Our bumpers are soft contact strips, 30 high and 12 thick, glued round an aluminium bar 30 high and 8 thick. At each end the strip stops 17 short of the bar, and its cut end would peel when the vehicle brushes past a rack. Give us a piece that closes it off. Take the bar's outer face as z = 0 and the middle of the 17 x 30 bare length as the centre. The bar has two 4.5 holes there, 7 above and 7 below the centre, for M4 screws 14 long from behind. The strip must always be touched first, so stay below its 12. People and racks brush along this corner. 800 a year, with the bar's anodised finish beside it.

The piece fills the bare end of the bar: 17 long and 30 high, so it butts against the strip's cut end and covers it. It is 11 thick, 1 less than the strip, which is therefore touched first.

The screws come from behind, so the outside stays plain. They pass 8 of bar and reach 6 into the clip. The M4 threads are 7.5 deep, and with the drill's run-out and point the holes end about 1 under the outer face. In a clip 9.5 thick they would break through.

I mill it from 6061-T6, which takes a sound thread and anodises like the bar. At this number a small block with two holes needs no tool of its own. The upper and lower outer edges are rounded at R3 for hands, and tumbling takes the sharpness off the others. It is symmetrical, so one part fits all four ends.

The model, in FreeCAD:

```python
"""Bumper clip. Closes the contact strip's end; z = 0 lies on the rail."""

import FreeCAD as App
import Part
from FreeCAD import Vector

BUMPER_H = 30
CLIP_L = 17
CLIP_T = 11
CLIP_ROUND = 3
CLIP_SCREWS = 14
PITCH = {3: 0.5, 4: 0.7, 5: 0.8, 6: 1, 8: 1.25, 10: 1.5}
TAP_DRILL = {3: 2.5, 4: 3.3, 5: 4.2, 6: 5, 8: 6.8, 10: 8.5}
CLIP_TAP = 7.5
SIDES = (-1, 1)


def drilled_depth(size, depth):
    return depth + 2 * PITCH[size]


def blind_thread(size, depth, x, y):
    """A tapped hole with its drill's run-out and point."""
    drilled = drilled_depth(size, depth)
    thread = Part.makeCylinder(size / 2, depth, Vector(x, y, 0))
    drill = Part.makeCylinder(TAP_DRILL[size] / 2, drilled, Vector(x, y, 0))
    point = Part.makeCone(TAP_DRILL[size] / 2, 0, 0.3 * TAP_DRILL[size], Vector(x, y, drilled))
    return thread.multiFuse([drill, point])


clip = Part.makeBox(CLIP_L, BUMPER_H, CLIP_T, Vector(-CLIP_L / 2, -BUMPER_H / 2, 0))
top_edges = [
    e for e in clip.Edges
    if abs(e.CenterOfMass.z - CLIP_T) < 1e-6 and abs(e.BoundBox.XLength - CLIP_L) < 1e-3
    and abs(e.CenterOfMass.y) > BUMPER_H / 4
]
clip = clip.makeFillet(CLIP_ROUND, top_edges)
for k in SIDES:
    clip = clip.cut(blind_thread(4, CLIP_TAP, 0, k * CLIP_SCREWS / 2))

result = clip.removeSplitter()
Part.show(result)
```
